Each end of a 10 kg battery in a small vehicle needs a hold-down that stops it sliding and lifting. One design should serve both ends.

Datum: the foot of the battery's end face, on its middle line. The battery is 110 mm high and stands on the same flat tray as your part. Two M6 screws come down into the tray 22 mm out from the end face, 18 mm either side of the middle. Battery lengths vary, so allow about 2 mm of adjustment. On top, a foam pad 56 x 14 x 4 mm goes between your part and the battery and should be squeezed by about 1.2 mm.

At one end the battery's handle starts 37 mm to one side of the middle, and its plug 61 mm to the other. Hard braking is 3 m/s². The tail-end one comes off at every battery change. 48 a year.

Braking puts only 10 x 3 = 30 N on the strap, so stiffness and easy removal matter more than strength. I bend a Z from 3 mm galvanised sheet: a foot, an upright against the battery's end and a lip over its top.

The strap is 60 mm wide, so it ends 30 mm from the middle and passes both handle and plug. The lip reaches 22 mm over the battery, enough for the 14 mm pad. Its underside is 112.8 mm above the tray: 110 of battery plus a 4 mm pad less 1.2 of squeeze. The pad therefore sets the grip, not the screws.

Even with all 30 N at the top, the bend at the foot sees 30 x 113 = 3.4 N m on 90 mm³, under 40 MPa.

The foot is 34 mm long. Its two 6.6 mm slots run away from the battery with 4 mm between end centres, so the upright can be pushed against the end face before tightening.

The part in CadQuery (millimetres):

```python
"""Battery strap."""

import cadquery as cq

SIDES = (1, -1)
CLEAR = {3: 3.4, 4: 4.5, 5: 5.5, 6: 6.6, 8: 9, 10: 11}  # clearance holes
SHEET = 3
BEND_R = 4
FOOT_L, FOOT_SCREW = 32, 22  # out from the battery's end: the foot, which is made 2 longer, and its screws
BATTERY = (240, 320, 110)
STRAP_W = 60
STRAP_SCREW_X = 18
STRAP_PAD, PAD_SQUEEZE = (56, 14, 4), 1.2
STRAP_H = BATTERY[2] + STRAP_PAD[2] - PAD_SQUEEZE

OUTER_R = BEND_R + SHEET

strap = (
    cq.Workplane("YZ")
    .moveTo(-22, STRAP_H)
    .lineTo(-BEND_R, STRAP_H)
    .tangentArcPoint((BEND_R, -BEND_R))
    .lineTo(0, OUTER_R)
    .tangentArcPoint((OUTER_R, -OUTER_R))
    .lineTo(FOOT_L + 2, 0)
    .lineTo(FOOT_L + 2, SHEET)
    .lineTo(OUTER_R, SHEET)
    .tangentArcPoint((-BEND_R, BEND_R))
    .lineTo(SHEET, STRAP_H - BEND_R)
    .tangentArcPoint((-OUTER_R, OUTER_R))
    .lineTo(-22, STRAP_H + SHEET)
    .close()
    .extrude(STRAP_W / 2, both=True)
)

slots = (
    cq.Workplane("XY")
    .pushPoints([(s * STRAP_SCREW_X, FOOT_SCREW) for s in SIDES])
    .slot2D(4 + CLEAR[6], CLEAR[6], 90)  # set against the battery
    .extrude(SHEET)
)

result = strap.cut(slots)
```
